- Connects the output of a robot's vertical first axis to the cast turret above it.
- Datum: the reducer's output face, z = 0, with z upward.
- Reducer output: 72 mm outside diameter, to be used as the pilot; eight M6 threads on a 60 mm circle. Its body below is 86 mm across.
- Turret: seat at z = 8 with a central bore of 80 mm; eight M5 threads on a 98 mm circle. A recess 114 mm across surrounds the space under the seat.
- A plastic cable tube hangs in the reducer's output by a collar 30.9 mm across. The hub must hold it down and leave its 22 mm bore open.
- The turret's screws can be reached only from below, before assembly; the reducer's only from above, through the bore.
- Peak torque is 178 N m, peak tilting moment 217 N m.
- 60 a year.

Two bolt circles with access from opposite sides suggest a flat ring that is screwed to the turret first and to the reducer second. I turn it from 6061-T6, which keeps both pilots concentric, and drill the circles on the mill.

The flange is 112 mm across and 10 mm thick. A recess of 72.04 mm, 2 mm deep, sits over the reducer's output, and a spigot of 79.96 mm, 4 mm high, enters the turret. Between them 12 mm of metal remains under the M6 heads. The M5 heads below clear the reducer's body by 1.75 mm.

The 27 mm centre hole passes the cables but traps the tube's collar.

Friction carries the torque. Eight M6 at about 9 kN, with a coefficient of 0.15 on a 30 mm radius, hold 324 N m against 178.

The part in CadQuery (millimetres):

```python
"""J1 hub. z = 0 is its underside, 2 mm below the reducer's output face, so the turret's seat is at z = 10 here."""

import cadquery as cq

CLEAR = {5: 5.5, 6: 6.6}
LEAD_IN = 0.5
PLAY = 0.04

WELL_D = 80
HUB_T = 10
J1_HUB_D = 112
J1_HUB_SCREWS_D = 98

R1_OUT = 72
R1_OUT_SCREWS_D = 60
R1_HOLLOW = 27
OUT_PILOT = 2

# flange, and the spigot that centres the turret
hub = (
    cq.Workplane("XY")
    .circle(J1_HUB_D / 2)
    .extrude(HUB_T)
    .edges("%CIRCLE")
    .chamfer(LEAD_IN)
    .faces(">Z")
    .workplane()
    .circle((WELL_D - PLAY) / 2)
    .extrude(4)
    .faces(">Z")
    .edges()
    .chamfer(LEAD_IN)
)

# pilot for the reducer's output, and the hollow through the middle
hub = (
    hub.faces("<Z")
    .workplane()
    .hole(R1_OUT + PLAY, OUT_PILOT)
    .faces("<Z")
    .edges(cq.selectors.RadiusNthSelector(0))
    .chamfer(LEAD_IN)
    .faces(">Z")
    .workplane()
    .hole(R1_HOLLOW)
    .edges(cq.selectors.RadiusNthSelector(0))
    .chamfer(LEAD_IN)
)

# screw holes
hub = (
    hub.faces(">Z")
    .workplane()
    .polarArray(J1_HUB_SCREWS_D / 2, 22.5, 360, 8)
    .hole(CLEAR[5])
    .faces(">Z")
    .workplane()
    .polarArray(R1_OUT_SCREWS_D / 2, 22.5, 360, 8)
    .hole(CLEAR[6])
)

result = hub
```
